The right half of a shed window needs a cover that hides the pane's edges and bolts and divides the view into two lights. Measure from the window's centre, and outwards from the central post's face: the post has 3.2 mm pilots at x = 0, y = ±120 and ±350, and the left cover's 2.5 mm thick flange already lies on it out to x = 7. The pane's front is 2 mm out; bolt heads at x = 32 and 298 and along y = ±345 stand up to 5.9 mm out. The wall's crests lie 0.8 mm behind the post's face, and an open door leaf can come to about 11 mm in front of it. The head of a screw in that leaf, then at about x = 255 and y = 364, comes to 8.3 mm, and nothing on the wall stops the leaf sooner. Wind reaches both faces through the wall's troughs. At least 0.13 m² of view must stay clear, in full sun from -20 to +50 °C. The need is 10,000 a year.

Full sun points to ASA, injection-moulded in the wall's colour. The plate is 2.5 mm thick with its back 6.4 mm out, so it clears the highest bolt heads by 0.5 mm. Its face at 8.9 mm stays behind the open leaf's sheet but not behind the leaf's screw head, which without a stop overlaps it by 0.6 mm and strikes it. So the wall's designer is asked for a rubber buffer 20 mm high on the wall's crest at x = 380 and y = 280, beside the cover, where the leaf's top rail backs its thin sheet. This stops the leaf with the screw head about 8 mm clear.

At the middle it steps down to a flange that lies on the left cover's, so the same four screws hold both, through 5 mm holes at y = ±120 and slots at y = ±350. Fixing it along this edge alone leaves the 342 mm width free to grow with heat, about 1 mm in 30 K. Along the height, from 20 to -20 °C, the cover shrinks 1.2 mm more than the steel post at y = ±350, where 5 mm round holes would leave the 4.2 mm screws only 0.4 mm of play each way. So the slots there stand upright, 5 mm wide and 7 mm long, and leave 1.4 mm. The left cover's designer is asked for the same slots. At y = ±120 the difference is 0.4 mm, which the round holes just take. The far edge is loose, so how it behaves in gusts is to be tested.

The cover is 740 mm high with 45 mm outer corners. A drafted rim, 1.5 mm thick, reaches back to within 0.2 mm of the crests.

Each light is 248 x 317 mm at the face. Its edge slopes in at 45° to meet the pane, which leaves about 236 x 305 mm, or 0.14 m² for both.

The part in FreeCAD (millimetres):

```python
"""Right face frame."""

import math

import FreeCAD as App
import Part
from FreeCAD import Vector

FRAME = 0.8
CLEAR = 5
SLOT_L = 7
MOULD_WALL = 2.5
WINDOW_W = 684
WINDOW_H = 740
WINDOW_R = 45
LIGHT_X, LIGHT_W, LIGHT_H, LIGHT_R, GLAZING_BAR = 171, 248, 317, 28, 16
FRAME_SCREWS, GROOVE, FRAME_BACK, RIM_T = (-350, -120, 120, 350), 14, 6.4, 1.5
PANE_T = 2

UP = Vector(0, 0, 1)


def rounded_rectangle(w, h, r, z):
    x, y = w / 2 - r, h / 2 - r
    arcs = [
        Part.makeCircle(r, Vector(cx, cy, z), UP, start, start + 90)
        for cx, cy, start in ((x, y, 0), (-x, y, 90), (-x, -y, 180), (x, -y, 270))
    ]
    edges = []
    for arc, following in zip(arcs, arcs[1:] + arcs[:1]):
        edges += [arc, Part.makeLine(arc.Vertexes[-1].Point, following.Vertexes[0].Point)]
    return Part.Wire(edges)


def tapered(w, h, r, top, depth, taper):
    """A rounded rectangle at height top, drawn down by depth and narrowing by the taper angle."""
    inset = depth * math.tan(math.radians(taper))
    upper = rounded_rectangle(w, h, r, top)
    lower = rounded_rectangle(w - 2 * inset, h - 2 * inset, r - inset, top - depth)
    return Part.makeLoft([upper, lower], True, True)


def lights(z, grow, depth, taper):
    light = tapered(LIGHT_W + 2 * grow, LIGHT_H + 2 * grow, LIGHT_R + grow, z, depth, taper)
    y = (LIGHT_H + GLAZING_BAR) / 2
    return light.translated(Vector(LIGHT_X, -y, 0)).fuse(light.translated(Vector(LIGHT_X, y, 0)))


def extrude_profile(points):
    """Extrude a closed profile of (x, z) points over the height of the window."""
    corners = [Vector(x, -WINDOW_H / 2, z) for x, z in points]
    return Part.Face(Part.makePolygon(corners + corners[:1])).extrude(Vector(0, WINDOW_H, 0))


level = MOULD_WALL

face = FRAME_BACK + MOULD_WALL

# The back, from its screw flange, level above the mullion, to its outer edge
bend = math.atan2(FRAME_BACK - level, 5)
shift = MOULD_WALL * math.tan(bend / 2)
near = [(-7, level), (GROOVE - 5, level), (GROOVE, FRAME_BACK), (WINDOW_W / 2, FRAME_BACK)]
far = [
    (-7, level + MOULD_WALL),
    (GROOVE - 5 - shift, level + MOULD_WALL),
    (GROOVE - shift, face),
    (WINDOW_W / 2, face),
]


def bend_edge(shape, point):
    middle = Vector(point[0], 0, point[1])
    return min(shape.Edges, key=lambda edge: edge.CenterOfMass.distanceToPoint(middle))


part = extrude_profile(near + far[::-1])
part = part.makeFillet(1 + MOULD_WALL, [bend_edge(part, near[1]), bend_edge(part, far[2])])
part = part.makeFillet(1, [bend_edge(part, far[1]), bend_edge(part, near[2])])
corners = [
    edge
    for edge in part.Edges
    if edge.BoundBox.XMin > WINDOW_W / 2 - 0.1 and edge.BoundBox.YLength < 0.1
]
part = part.makeFillet(WINDOW_R, corners)

# The rim reaches back to the wall's crests
rim_depth = FRAME_BACK + FRAME - 0.2
lean = rim_depth * math.tan(math.radians(1.5))
outer, inner = (
    tapered(WINDOW_W - 2 * inset, WINDOW_H - 2 * inset, WINDOW_R - inset, FRAME_BACK, rim_depth, taper)
    for inset, taper in ((1, 1.5), (1 + RIM_T, -1.5))
)
side = extrude_profile([
    (GROOVE + 2, FRAME_BACK),
    (GROOVE + 2 + lean, FRAME_BACK - rim_depth),
    (WINDOW_W / 2, FRAME_BACK - rim_depth),
    (WINDOW_W / 2, FRAME_BACK),
])
rim = outer.cut(inner).common(side)

# Round the root of the rim
part = part.fuse(rim).removeSplitter()
root = App.BoundBox(
    GROOVE + 1.5, -WINDOW_H / 2 + 0.5, FRAME_BACK - 0.1,
    WINDOW_W / 2 - 0.5, WINDOW_H / 2 - 0.5, FRAME_BACK + 0.1,
)
part = part.makeFillet(0.65, [edge for edge in part.Edges if root.isInside(edge.BoundBox)])

part = part.fuse(lights(FRAME_BACK, 1, FRAME_BACK - PANE_T, 45)).removeSplitter()
part = part.cut(lights(face, 0, face - PANE_T - 1, 45))
part = part.cut(lights(PANE_T + 1, PANE_T + 1 - face, 1, 10))

screws = [Part.makeCylinder(CLEAR / 2, face, Vector(0, y, 0)) for y in FRAME_SCREWS[1:-1]]


def upright_slot(y):
    r = CLEAR / 2
    top, bottom = y + SLOT_L / 2 - r, y - SLOT_L / 2 + r
    outline = Part.Wire([
        Part.makeCircle(r, Vector(0, top, 0), UP, 0, 180),
        Part.makeLine(Vector(-r, top, 0), Vector(-r, bottom, 0)),
        Part.makeCircle(r, Vector(0, bottom, 0), UP, 180, 360),
        Part.makeLine(Vector(r, bottom, 0), Vector(r, top, 0)),
    ])
    return Part.Face(outline).extrude(Vector(0, 0, face))


# Upright slots for the end screws, as the cover shrinks more than the steel post
slots = [upright_slot(y) for y in (FRAME_SCREWS[0], FRAME_SCREWS[-1])]

result = part.cut(screws + slots).removeSplitter()
Part.show(result)
```
